Two long beams, front and rear, carry the rails on which a welder's trays slide. One part must serve both places; 400 a year.

Datum: mid-length, the beam's outer face y 0, its underside z 0, in mm.
- Length between the table's end plates: x ±1116. The plates rise to z 163, where their rims turn inward to x ±1084.
- It rests on a pedestal that reaches x ±270, held by M8 bolts at x 0 and ±190, y 24. Beyond that the front one hangs free.
- Profile rail 15 wide, 2080 long, seat at z 79, centre at y 22, with 35 M4 screws at 60 pitch. It needs a straight edge to lie against. The runners' undersides pass 4.3 above the seat.
- Load: 150 N at x 700 from a laden tray, and 260 N per metre of table.
- A current-carrying sheet, 1 thick and 310 wide, passes under the rear beam. It has a 56 wide gap at x 0.

A beam that hangs 846 mm beyond its pedestal wants height, and the rail wants a flat top. An 80 x 40 x 5 channel in S235 gives both, and only needs sawing to 2232 mm. At the pedestal's edge the moment is 150 x 0.43 + 260 x 0.846² / 2 = 158 N·m, which gives about 10 N/mm².

A sawn channel isn't straight enough for a rail. So I mill a bed 1 mm deep along the top, from y 14.5 inward, after the table frame is welded. It leaves a shoulder for the rail to lie against, and at 1 mm it stays well under the runners. The model runs the bed out to x ±1116, but the end plates are on by then and no cutter gets that close. Its full width need only reach x ±1045, 5 mm past the rail's ends, which leaves 39 mm to the plates' rims for the cutter and its holder. The 35 M4 holes are tapped in the bed.

Underneath, two shallow ways, 1.5 mm deep, let the sheet pass from x 25 to 160 on each side. The 50 mm land between them stands in the sheet's gap, so the middle bolt clamps on solid metal.

The model, in CadQuery:

```python
"""Table channel. Its back is y = 0 and its underside z = 0."""

import cadquery as cq

TABLE_L = 2240
TABLE_D = 630
APRON_T = 6
END_T = 4
TABLE_IN = TABLE_D - 2 * APRON_T
SPLICE = (280, 155, 10)
CHANNEL_H, CHANNEL_W, CHANNEL_T, RAIL_BED = 80, 40, 5, 1
CHANNEL_Y = TABLE_IN / 2 - SPLICE[2]
TABLE_BOLT_X, TABLE_BOLT_IN = (-190, 0, 190), 24
RAIL_W = 15
RAIL_PITCH = 60
RAIL_HOLES = 35
RAIL_Y = 277
RETURN_WAY = (320, 1.5)
RETURN_LAND = 50

half = TABLE_L / 2 - END_T
rail_y = CHANNEL_Y - RAIL_Y
shoulder = rail_y - RAIL_W / 2  # the rail lies against this shoulder

channel = (
    cq.Workplane("YZ")
    .polyline([
        (0, 0),
        (CHANNEL_W, 0),
        (CHANNEL_W, CHANNEL_T),
        (CHANNEL_T, CHANNEL_T),
        (CHANNEL_T, CHANNEL_H - CHANNEL_T),
        (CHANNEL_W, CHANNEL_H - CHANNEL_T),
        (CHANNEL_W, CHANNEL_H - RAIL_BED),
        (shoulder, CHANNEL_H - RAIL_BED),
        (shoulder, CHANNEL_H),
        (0, CHANNEL_H),
    ])
    .close()
    .extrude(half, both=True)
)

# rail bed 15
channel = (
    channel.copyWorkplane(cq.Workplane("XY", origin=(0, rail_y, CHANNEL_H)))
    .rarray(RAIL_PITCH, 1, RAIL_HOLES, 1)
    .circle(4 / 2)
    .cutBlind(-CHANNEL_T)
)

channel = (
    channel.copyWorkplane(cq.Workplane("XY"))
    .pushPoints([(x, TABLE_BOLT_IN) for x in TABLE_BOLT_X])
    .circle(10 / 2)
    .cutBlind(CHANNEL_T)
)

# the return sheet passes here
way_x = (RETURN_WAY[0] + RETURN_LAND) / 4
channel = (
    channel.copyWorkplane(cq.Workplane("XY"))
    .pushPoints([(-way_x, CHANNEL_W / 2), (way_x, CHANNEL_W / 2)])
    .rect((RETURN_WAY[0] - RETURN_LAND) / 2, CHANNEL_W)
    .cutBlind(RETURN_WAY[1])
)

result = channel
```
